A circuit breaker hangs by a fixed hook on the upper lip of a 35 mm steel rail. Your part holds the lower lip, without rattle. It snaps on by a push and comes off with a flat screwdriver.

Depths run back from the rail's face, heights down from the lower edge of the case's rail recess. The lip is 1 mm thick and ends 0 to 0.3 mm above that edge. The case's channel is 12.2 mm wide and 4.4 mm deep. A rib crosses it from 14.85 to 16.05 mm down, 3.15 mm deep. On it stands a spring, 2.8 mm wide and 9 mm long, pushing up with 3.7 N. Ledges beside the spring, equally deep, start 8.25 mm down and end the 2.4 mm stroke. The screwdriver reaches in below 18.4 mm; stay above 23.3 mm at rest.

Pushing the handle with 30 N loads the latch with 30 x 72 / 34 = 64 N. -5 to 40 °C, 2 million a year.

The latch is a slide, 12 mm wide and 4.3 mm deep, moulded in acetal because that runs on the case and the steel lip without grease.

Its nose reaches 2.15 mm above the recess's edge. The 2.4 mm stroke therefore frees the lip wherever it sits, with 0.25 mm to spare. In front of the nose the slot narrows from 1.15 to 0.8 mm, so the spring wedges it on the 1 mm lip and takes up the play. A 45 degree ramp at the back lets the lip push the latch down when the breaker is pressed on.

A window 10.2 mm high straddles the case's rib. Its upper end seats the spring and meets the ledges at full stroke; its lower end meets the rib's underside and stops the return. A 1 mm bar behind the rib joins the two halves.

The tail has a groove 2.4 mm high and 3.1 mm deep for the screwdriver. Even if the nose's full moment reached the 1 mm bar, it would see 64 x 1.2 / 2 = 38 MPa.

CAD program (OpenSCAD, mm):

```openscad
// Rail latch, at rest in its place in the case.
// X = 0 is the rail's face, and depths run to -X. Y runs up from the middle of the rail recess,
// whose lower edge is at Y = -RAIL. Z runs across, from the middle of the latch.

$fn = 96;

HEIGHT = 82;
RIB = 1.2;
DRAFT = 0.6;
RAIL = 35.3 / 2;
RAIL_FLARE = 1.6;
RAIL_HOOK = 15.5;
END = HEIGHT / 2;
LATCH_X = [-4.35, -0.05];
LATCH_W = 12;
LATCH_BAR = 1;
LATCH_SEAT = -23.5;
LATCH_POST = [-1.7, -32.5];
// slot at the root and the end of the nose's wedge: it bears on the rail's lip 0.5 before its stop
WEDGE = [0.8, 1.15];
LATCH_TIP = 0.35;
eps = 0.01;

back = LATCH_X[0];
front = LATCH_X[1];
stop = LATCH_POST[1] - RIB;
tail = 0.2 - END;
tip = -RAIL_FLARE - LATCH_TIP;

// A rectangle by its edges.
function rect(x0, x1, y0, y1) = [[x0, y0], [x1, y0], [x1, y1], [x0, y1]];

function unit(v) = v / norm(v);

// Moves every edge of a counterclockwise outline inwards by d.
function inset(points, d) =
    let (n = len(points))
    [for (i = [0 : n - 1])
        let (a = unit(points[i] - points[(i + n - 1) % n]),
             b = unit(points[(i + 1) % n] - points[i]))
        points[i] + d * (b - a) / cross(a, b)];

// Extrudes an outline both ways from z = 0 with draft: it narrows, or widens if the draft is negative.
module drafted(points, amount, draft = DRAFT) {
    n = len(points);
    ends = inset(points, amount * tan(draft));
    polyhedron(
        points = concat(
            [for (p = ends) [p[0], p[1], -amount]],
            [for (p = points) [p[0], p[1], 0]],
            [for (p = ends) [p[0], p[1], amount]]),
        faces = concat(
            [[for (i = [0 : n - 1]) i]],
            [for (k = [0, n], i = [0 : n - 1])
                let (j = (i + 1) % n)
                [k + i, k + n + i, k + n + j, k + j]],
            [[for (i = [n - 1 : -1 : 0]) 2 * n + i]]),
        convexity = 4);
}

module pocket(x0, x1, y0, y1) {
    drafted(rect(x0, x1, y0, y1), LATCH_W / 2 + eps, -DRAFT);
}

module latch() {
    difference() {
        // its nose has lead-ins of 45 degrees on both sides
        drafted([
            [back, tail],
            [front, tail],
            [front, -RAIL],
            [-WEDGE[0], -RAIL],
            [-WEDGE[1], WEDGE[1] - RAIL_FLARE - RAIL_HOOK],
            [-RAIL_FLARE, -RAIL_HOOK],
            [tip, -RAIL_HOOK],
            [back, back - tip - RAIL_HOOK]
        ], LATCH_W / 2);
        // room for the spring and its seat
        pocket(back + LATCH_BAR, front + eps, stop, LATCH_SEAT);
        // groove for a screwdriver
        pocket(back + RIB, front + eps, tail + 1.6, tail + 4);
        // coring
        for (span = [[tail + 4, stop], [LATCH_SEAT, -RAIL]])
            pocket(back + RIB, front - RIB, span[0] + 1, span[1] - 1);
    }
}

latch();
```
